Eight fingertips go into each robot, so 4,000 a year. The tip hinges on a fixed 3 mm pin (the origin; z toward the tip, −y toward the palm) in a fork 9.6 mm wide, and curls through about 90°. A steel link 1.5 mm thick, in the finger's middle, pushes it to curl it, and pulls it to straighten it, by a pin 2 mm thick and 8 mm long at y 4.6, z −4.6; the link's line passes 5.5 mm from the hinge with the finger straight, and 3.5 mm with it curled. A soft gripping pad, 37.5 mm long from z 11, with end radii of 5.5 and 4, has its base at y −5. The finger should end near z 52 and look like a human one. It presses with up to 10 N at its end, and meets hands, bags and door handles.

At 4,000 a year this small, stressed shape suits moulding, in glass-filled nylon for stiff cheeks and good running on the steel pin. The root narrows to 9 mm to turn in the fork. A slot, 3.4 mm at its bottom and wider toward its mouth for the slide, takes the link and leaves two cheeks.

At the link pin each cheek is about 2.6 mm thick, and the pin bears on 2.1 mm of it. With the finger curled, 10 N at the end pushes on the link with 10 × 52 / 3.5 = 149 N, which presses on the cheeks with 149 / (2 × 2 × 2.1) = 18 MPa. The hinge hole is 3.2 mm, to run freely; the link pin's is 2.0, so that its knurled ends grip.

Solid, the tip would sink and warp. A second slide hollows it from the palm side, down to walls of roughly 3.5 mm. The pad covers this room and rests on a 1 mm ledge round it.

The model, in CadQuery:

```python
"""Finger distal."""

import math
import cadquery as cq

DRAFT = 1
DISTAL = 52
LINK_ARM = 4.6
FINGER_PAD, PAD_SEAT = [(16.5, 5.5), (44.5, 4)], -5  # its ends and their radii
KNUCKLE_PIN = 3
LINK_PIN = 2
DISTAL_SKIN = [(-9, -8, 8, -8, 8.5, 4, 4, 0), (14, -8, 8, -8, 8, 3, 3, 0), (38, -7, 7, -8, 5, 3, 2.4, -2), (48, -5, 5, -7, 2, 2.4, 2.2, -3), (DISTAL, -1.5, 1.5, -5, -2, 2, 2, -3.5)]
FAR = 500


def circle_of(d, count, at=(0, 0), turn=0.5):
    """Points on a bolt circle; the first lies that share of a step from the first axis."""
    return [(at[0] + d / 2 * math.cos(a), at[1] + d / 2 * math.sin(a)) for a in (math.tau * (k + turn) / count for k in range(count))]


def outline(corners):
    """A polygon of (u, v) or (u, v, corner radius)."""
    points = [c[:2] for c in corners]
    sketch = cq.Sketch().polygon(points + points[:1])
    for u, v, radius in (c for c in corners if len(c) > 2):
        sketch = sketch.reset().vertices(cq.selectors.NearestToPointSelector((u, v, 0))).fillet(radius)
    return sketch.reset()


def even(rows, count):
    """Rows at even steps, on curves that pass through the given ones and never overshoot them."""
    steps = [math.hypot(b[0] - a[0], max(abs(v - u) for u, v in zip(a[1:5], b[1:5]))) for a, b in zip(rows, rows[1:])]
    rates = [[(v - u) / h for u, v in zip(a, b)] for a, b, h in zip(rows, rows[1:], steps)]
    slopes = [rates[0], *([2 * p * q / (p + q) if p * q > 0 else 0 for p, q in zip(a, b)] for a, b in zip(rates, rates[1:])), rates[-1]]
    run, out = [sum(steps[:i]) for i in range(len(steps) + 1)], []
    for s in (run[-1] * i / (count - 1) for i in range(count)):
        k = min(sum(r <= s for r in run), len(steps)) - 1
        t, h = (s - run[k]) / steps[k], steps[k]
        out.append([(1 + 2 * t) * (1 - t) ** 2 * a + t * (1 - t) ** 2 * h * p + t * t * (3 - 2 * t) * b + t * t * (t - 1) * h * q
                    for a, b, p, q in zip(rows[k], rows[k + 1], slopes[k], slopes[k + 1])])
    return out


def section(z, x0, x1, y0, y1, front, rear, mid, count=24):
    """One row as a closed curve; a fullness of 2 is an ellipse, 6 is nearly square."""
    points = []
    for u, v in circle_of(2, count, turn=count / 4 + 1):
        full, depth = (rear, y1 - mid) if v > 0 else (front, mid - y0)
        r = (abs(u) ** full + abs(v) ** full) ** (-1 / full)
        points.append(cq.Vector((x0 + x1) / 2 + (x1 - x0) / 2 * r * u, mid + depth * r * v, z))
    return cq.Wire.assembleEdges([cq.Edge.makeSpline(points, periodic=True, parameters=list(range(count + 1)))])


def skin(rows):
    """A smooth solid through the rows."""
    return cq.Solid.makeLoft([section(*row) for row in even(rows, 2 * len(rows) + 4)])


def pad_field(inset=0):
    """The outline round both ends of the pad, on its seat."""
    (z0, r0), (z1, r1) = [(z, radius - inset) for z, radius in FINGER_PAD]
    c = (r0 - r1) / (z1 - z0)
    s = math.sqrt(1 - c**2)
    return (
        cq.Workplane("ZX", origin=(0, PAD_SEAT, 0))
        .moveTo(z0 + r0 * c, -r0 * s)
        .lineTo(z1 + r1 * c, -r1 * s)
        .threePointArc((z1 + r1, 0), (z1 + r1 * c, r1 * s))
        .lineTo(z0 + r0 * c, r0 * s)
        .threePointArc((z0 - r0, 0), (z0 + r0 * c, -r0 * s))
        .close()
    )


def distal_cores():
    """The fork, and the room under the pad."""
    fork = (
        cq.Workplane(cq.Plane(origin=(0, 0, 9), xDir=(1, 0, 0), normal=(0, 0, -1)))
        .rect(3.4, 28)
        .extrude(70, taper=-DRAFT)
    )
    back = (
        cq.Workplane("YZ")
        .placeSketch(outline([(4.5, 10), (1.5, 38, 10), (-2, 49), (10, 49), (10, 10)]))
        .extrude(FAR, both=True)
    )
    room = pad_field(1).extrude(6 - PAD_SEAT, taper=DRAFT).cut(back)
    return fork, room.union(pad_field().extrude(-9 - PAD_SEAT))


profile = (
    cq.Workplane("YZ")
    .placeSketch(outline([(-5, -4, 4), (7.6, -8.2, 3), (10, 10), (10, FAR), (-10, FAR), (-10, 10)]))
    .extrude(FAR, both=True)
)
sides = cq.Workplane("XZ").pushPoints([(-8.25, -5.5), (8.25, -5.5)]).rect(7.5, 29).extrude(FAR, both=True)

body = cq.Workplane(obj=skin(DISTAL_SKIN)).intersect(profile).cut(sides)
for core in distal_cores():
    body = body.cut(core)
body = body.cut(cq.Workplane("YZ").circle((KNUCKLE_PIN + 0.2) / 2).extrude(FAR, both=True))
body = body.cut(cq.Workplane("YZ").center(LINK_ARM, -LINK_ARM).circle(LINK_PIN / 2).extrude(FAR, both=True))

result = body
```
